- The fixed core of a small outrunner motor: it holds two bearings and the stator, and bolts to a plastic seat.
- Heights are from the mounting face, z = 0, on the shaft's axis.
- Seat: 1.6 mm thick, with three M1.4 x 3 screws coming up through it on a 6.6 mm circle, at 60°, 180° and 300°.
- Bearings 1.5 x 4 x 1.2 mm, inner rings 2.4 mm across: one at z = 0 to 1.2, one at 4.7 to 5.9. Both must be in line.
- Stator: 4.86 mm bore, 2.1 mm tall, underside at z = 3.75.
- A terminal board with a 5.3 mm hole lies at z = 1.6 to 2.4. The winding's three tails are soldered through it, in live pads 1.15 mm across, 3.73 mm from the axis at -23°, 0° and 23°; the foot must not touch them.
- The shaft's flange turns at z = 6.1.
- Loads: 0.65 N of thrust, 4.5 mN m peak torque; warm, in moving air.
- 200,000 a year.

Two bearings in line and a tube wall of about 0.4 mm call for metal and for turning. Aluminium 6061-T6 is light and carries heat out of the stator. The tube and both bearing seats are turned in one chucking; the foot is then milled and tapped.

The seats are 4.02 mm, which leaves room to bond the bearings in. Between them the bore drops to 3.5 mm: that makes a 0.26 mm shoulder for each outer ring and stays clear of the inner ones.

Outside, the tube is 4.8 mm for the stator's bore. A 5.1 mm shoulder ends at z = 3.75 and sets the stator's height. The stator is bonded on, and its glue sees little: 4.5 mN m at 2.4 mm radius is 1.9 N, over about 30 mm².

The foot is 1.6 mm thick, up to the terminal board. A 3 mm screw through the seat engages 1.4 mm of it, more than four threads. Only three arms, 2.8 mm wide, reach out to the screws. The 6 mm hub and the 1 mm fillets at the arms' roots pass the terminal board's live pads with 0.15 mm to spare, so neither may grow there.

The model, in build123d:

```python
"""Motor base."""

import math
from build123d import *

LEAD_IN = 0.3  # the length of the cone at the mouth of each fit
WIDE_LEAD, SLIM_LEAD = (LEAD_IN * math.tan(math.radians(angle)) for angle in (30, 15))  # what it takes off the radius; the slim one is for thin walls
MOTOR_PCD = 6.6
MOTOR_SCREW = 1.4
BEARING_D = 4
BEARING_W = 1.2
LOWER_BEARING, UPPER_BEARING = 0, 4.7
BEARING_SEAT = BEARING_D + 0.02  # room for retaining compound
BASE_T, BASE_HUB_D, BASE_LOBE_R, BASE_ROOT_R = 1.6, 6.0, 1.4, 1.0
TUBE_D, SHOULDER_D, BASE_BORE = 4.8, 5.1, 3.5
STATOR_Z = 3.75
TUBE_TOP = UPPER_BEARING + BEARING_W
UP = (Align.CENTER, Align.CENTER, Align.MIN)


def polar(r, degrees, *z):
    return (r * math.cos(math.radians(degrees)), r * math.sin(math.radians(degrees)), *z)


def turned(points):
    """A solid of revolution about z from its (radius, z) outline."""
    return Solid.revolve(Face(Wire.make_polygon([(r, 0, z) for r, z in points])), 360, Axis.Z)


SCREW_SPOTS = [polar(MOTOR_PCD / 2, 60 + 120 * k) for k in range(3)]


def base_outline():
    """The three-armed foot of the motor base."""
    with BuildSketch() as sketch:
        Circle(BASE_HUB_D / 2)
        for x, y in SCREW_SPOTS:
            SlotCenterPoint((x / 2, y / 2), (x, y), 2 * BASE_LOBE_R)
        fillet([v for v in sketch.vertices() if abs(math.hypot(v.X, v.Y) - BASE_HUB_D / 2) < 0.01 and min(math.dist((v.X, v.Y), s) for s in SCREW_SPOTS) < 2], BASE_ROOT_R)
    return sketch.sketch


with BuildPart() as part:
    extrude(base_outline(), amount=BASE_T)
    Cylinder(SHOULDER_D / 2, STATOR_Z, align=UP)
    Cylinder(TUBE_D / 2, TUBE_TOP, align=UP)
    chamfer(part.edges().sort_by(Axis.Z)[-1], SLIM_LEAD, LEAD_IN, reference=part.faces().sort_by(Axis.Z)[-1])
    seat = BEARING_SEAT / 2
    add(turned([(0, 0), (seat + WIDE_LEAD, 0), (seat, LEAD_IN), (seat, LOWER_BEARING + BEARING_W), (BASE_BORE / 2, LOWER_BEARING + BEARING_W),
                (BASE_BORE / 2, UPPER_BEARING), (seat, UPPER_BEARING), (seat, TUBE_TOP - LEAD_IN), (seat + SLIM_LEAD, TUBE_TOP), (0, TUBE_TOP)]), mode=Mode.SUBTRACT)
    with Locations(SCREW_SPOTS):
        Cylinder(MOTOR_SCREW / 2, BASE_T, align=UP, mode=Mode.SUBTRACT)

result = part.part
```
